A polished 316L coolant tube, 25.4 mm in diameter, has to be held square to a flat chassis bracket and kept from turning. When this part is fitted, the tube already has a 50.5 mm flange at each end. Taking the tube's axis as the datum, the bracket has two M5 screws with 10 mm washers, 20 mm to either side and 5.9 mm toward the open side of the 27 mm slot that the tube lies in. The part is joined to the tube permanently, with at least 3 mm between washers and tube for that joint. It carries up to 390 N in the bracket's plane and 7 N m about the tube; a rigid pipe joint takes the loads along the tube. It works indoors, with occasional coolant drips. The yearly need is 600.

The flanges rule out a closed ring, so the part is a flat plate with a half-round saddle that goes on from the side. It is laser cut from 3.04 mm 316L sheet, which welds to the tube like to like, and tumbled to take off the burr.

The saddle is 25.6 mm across, 0.1 mm a side over the tube, and bears at its crown, where 4.2 mm of plate remains. Its centre then sits 0.1 mm off the tube's axis, so the holes are cut 6 mm from the saddle's centre to land at 5.9 mm. They are 5.5 mm for M5, 40 mm apart. The 50 mm length just covers the washers, which stay 3.1 mm from the tube.

The worst screw load is 7,000 / 40 + 390 / 2 = 370 N. Where the ear meets the saddle's end the plate is 17 mm deep, and the stress is 370 × 7.2 / 146 mm³ = 18 MPa. The ears are much weaker out of plane, so the pipe joint must stay rigid.

The part in CadQuery (millimetres):

```python
"""Mounting plate. Flat on z = 0, origin at the centre of the saddle."""

import cadquery as cq

TUBE_D = 25.4
PLATE_L, PLATE_H, PLATE_T, PLATE_R = 50, 17, 3.04, 2
SCREW_HOLE_D, SCREW_SPAN, SCREW_Y = 5.5, 40, 6  # ISO 273 clearance for M5; an ISO 7089 washer stays 3 from the tube
SADDLE_PLAY = 0.1  # a side
SADDLE_D = TUBE_D + 2 * SADDLE_PLAY

saddle = cq.Workplane("XY").circle(SADDLE_D / 2).extrude(PLATE_T)
screw_holes = (
    cq.Workplane("XY")
    .pushPoints([(-SCREW_SPAN / 2, SCREW_Y), (SCREW_SPAN / 2, SCREW_Y)])
    .circle(SCREW_HOLE_D / 2)
    .extrude(PLATE_T)
)

plate = (
    cq.Workplane("XY")
    .box(PLATE_L, PLATE_H, PLATE_T, centered=(True, False, False))
    .edges("|Z")
    .fillet(PLATE_R)
    .cut(saddle)
    .cut(screw_holes)
)

result = plate
```
